A rigid wing 620 mm high drives a small sailing boat. Your part is its backbone, which carries the wing's load into a steel shaft. Heights are from the wing's root.

The shaft is 34.7 mm across and stands up to 60 mm, with a 4 mm lead-in at its top; below -23 it grows to 35 mm. An M8 bolt crosses it from side to side at 13 mm, 2.5 mm ahead of the axis, and passes on the torque, 22 N m at most. Ribs hold the skins at the root and just under 385 mm. Between the skins there is 52 mm at the root, 46 mm at 385 and 30 mm at the tip.

In a storm 870 N pushes sideways at 320 mm. Salt spray throughout; weight up here costs stability. We build 100 a year.

A round tube suits a load that mostly bends and a shaft that must plug in. Stock of 42 × 3.5 mm in 6061-T6 has a 35 mm bore, which slides over the shaft with 0.3 mm of play and needs no machining inside.

Just above the shaft the tube carries 870 N × 0.26 m = 226 N m. Its section modulus is 3,770 mm³, so it sees 60 MPa. Lower down the shaft takes over, and at the cross hole the tube carries less than half of that.

It runs from -22 to 395 mm. That grips the shaft over about 80 mm and reaches just past the upper rib. It couldn't reach the tip, where only 30 mm is left between the skins.

The 8.2 mm cross hole goes through both walls. At 22 N m the bolt bears on each with about 20 MPa. Sawing and one drilling jig make the part; anodising guards it from salt.

CAD program (build123d, mm):

```python
"""Spar."""

from build123d import *

SPAR_D = 42
SPAR_WALL = 3.5
SPAR_FROM = -22
SPAR_TO = 395
CROSS_BOLT_Z = 13
CROSS_HOLE = 8.2
CROSS_BOLT_X = 2.5  # off the axis, so that the wing bolts on one way round only


def cross_hole(d, z, x=0):
    return Solid.make_cylinder(d / 2, 200, Plane((x, -100, z), z_dir=(0, 1, 0)))


with BuildPart() as spar:
    with BuildSketch(Plane.XY.offset(SPAR_FROM)):
        Circle(SPAR_D / 2)
        Circle(SPAR_D / 2 - SPAR_WALL, mode=Mode.SUBTRACT)
    extrude(amount=SPAR_TO - SPAR_FROM)
    add(cross_hole(CROSS_HOLE, CROSS_BOLT_Z, CROSS_BOLT_X), mode=Mode.SUBTRACT)

result = spar.part
```
